An air cylinder under a nest plate pushes steel plates along the top of it. This part brings the push up through a slot. Heights are from the nest plate's underside; the plate is 7.94 mm thick.

- The slot is 16 mm wide and lies along the stroke.
- The carriage below offers a vertical face that points away from the push, ending at height −2, with M4 threads on the centre line at −20 and −8.
- Workpieces are 3 to 7 mm thick and may be pushed directly.
- For small workpieces a vee block, 7.94 mm thick, is screwed to the pushing face with two M4 screws at ±15. Its underside must clear the nest plate by 0.8 mm.
- Force 132 N, twelve strokes a minute, with sharp punched edges.
- 60 a year.

The slot limits the lower part and the workpiece wants a broad face above, so the jaw is a T. It is laser cut from 7.94 mm 42CrMo4, drilled, then hardened, because punched edges would soon notch soft steel.

The stem is 14 mm wide, with 1 mm of play at each side of the slot. Above the nest plate the head widens to 44 mm, which resists twisting and takes the vee's screws at ±15. The head starts 0.8 mm above the plate: it never drags, yet it still meets a 3 mm workpiece.

Pushing bends the jaw back from the carriage. At the upper screw the moment is 132 N × 20.7 mm = 2.7 N m. On the 9.5 mm of stem left beside the hole that is about 27 MPa. Corners are rounded to 1.5 mm, and the finish is blackened.

The part in build123d (millimetres):

```python
"""Pusher jaw."""

from build123d import *

P8 = 7.94
CLEAR = {3: 3.4, 4: 4.5, 5: 5.5, 6: 6.6, 8: 9, 10: 11}


def grid(us, vs):
    return [(u, v) for u in us for v in vs]


def pair(half, middle=0):
    return (middle - half, middle + half)


TOP_Z = 1083
JAW_SCREWS = (1063, 1075)
VEE_SCREWS = pair(15)
JAW_GAP = 0.8


def left(x, points):
    return [Pos(x, y, z) * Rot(0, -90, 0) for y, z in points]


def mirrored(half):
    """A symmetric outline from its right half."""
    return [*half, *[(-u, v) for u, v in half[::-1]]]


BELOW = (Align.CENTER, Align.CENTER, Align.MAX)
CUT = Mode.SUBTRACT


def bore(places, d, depth):
    with Locations(*places):
        Cylinder(d / 2, depth, align=BELOW, mode=CUT)


def clear(places, m, depth):
    bore(places, CLEAR[m], depth)


def outline(points, r=0):
    with BuildSketch() as sketch:
        Polygon(*points, align=None)
        if r:
            fillet(sketch.vertices(), r)
    return sketch.sketch


def along_x(sketch, xs, mode=Mode.ADD):
    """Extrudes a section drawn in y and z."""
    extrude(Plane.YZ.offset(xs[0]) * sketch, xs[1] - xs[0], dir=(1, 0, 0), mode=mode)


VEE_Z = P8 + JAW_GAP
VEE_HOLES = grid(VEE_SCREWS, [VEE_Z + P8 / 2])

with BuildPart() as part:
    along_x(outline(mirrored([(7, JAW_SCREWS[0] - 7 - TOP_Z), (7, VEE_Z), (22, VEE_Z), (22, P8 + 12)]), 1.5), (-P8, 0))
    clear(left(-P8, [(0, z - TOP_Z) for z in JAW_SCREWS] + VEE_HOLES), 4, P8)

result = part.part
```
